A lift's connecting rod, 12 mm thick, is joined to a fork of two lever plates. Each plate is 12 mm thick and reamed to 16 mm; their inner faces are 19.2 mm apart, with a 3 mm washer on each side of the rod. The rod carries a PTFE-lined bush of 16 mm bore, pulls with 5.3 kN and swings about 45° at every lift. The joint is made by hand inside the finished frame, where no press can reach, and must come apart again for service. Design the pin that joins them; 150 a year.

Since it is fitted by hand, the pin slides through all three bores: its shank is 15.95 mm, 0.05 mm under size. A head 22 mm across and 4 mm high stops it on one side. On the other a 12 mm groove takes an E-clip, which goes on and off without a press. The groove starts 43.8 mm from the head, 0.6 mm beyond the fork's 43.2 mm.

Shear is low: 5,300 N over two sections of 200 mm² is 13 MPa. Bending between the plates governs, at about 33 N·m or 84 MPa.

Wear matters more than strength, as the lined bush needs a hard, smooth partner. The pin is turned from 42CrMo4 bar, hardened to 48 HRC, then ground along the shank and blackened. A 0.8 mm chamfer at the tip helps it find the second plate.

The model, in CadQuery:

```python
"""Rod pin. Pushed by hand through both drive arms and the rod's small end."""

import cadquery as cq

HEAVY = 12
PIN_D = 16
PIN_HEAD = (22, 4)
WASHER_T = 3
END_PLAY = 0.6  # on each side of the rod, and once more between fork and clip, for the scatter of plate and welds
CLIP = (12, 23, 1.3)  # DIN 6799: groove, outside, thickness
RUN = 0.05
EYE_OUT = HEAVY / 2 + END_PLAY + WASHER_T  # from the middle of a link to the face of its lever
ROD_GRIP = 2 * (HEAVY + EYE_OUT) + END_PLAY


def turned(*points):
    """A round piece about z, from the (radius, z) points of its half section."""
    return cq.Workplane("XZ").polyline(points).close().revolve(360, (0, 0), (0, 1))


def clip_end(radius, z):
    """A pin's end beyond z: the groove of an E-clip and a lead-in."""
    groove = z + CLIP[2] + 0.3
    return [(radius, z), (CLIP[0] / 2, z), (CLIP[0] / 2, groove), (radius, groove), (radius, z + 4), (radius - 0.8, z + 4.8), (0, z + 4.8)]


def headed_pin(grip, *seat):
    """Its head bears at z = 0, and its clip sits so far along."""
    (head, height), journal = PIN_HEAD, (PIN_D - RUN) / 2
    return turned((0, -height), (head / 2 - 0.5, -height), (head / 2, 0.5 - height), (head / 2, 0), *seat, *clip_end(journal, grip))


result = headed_pin(ROD_GRIP, ((PIN_D - RUN) / 2, 0))
```
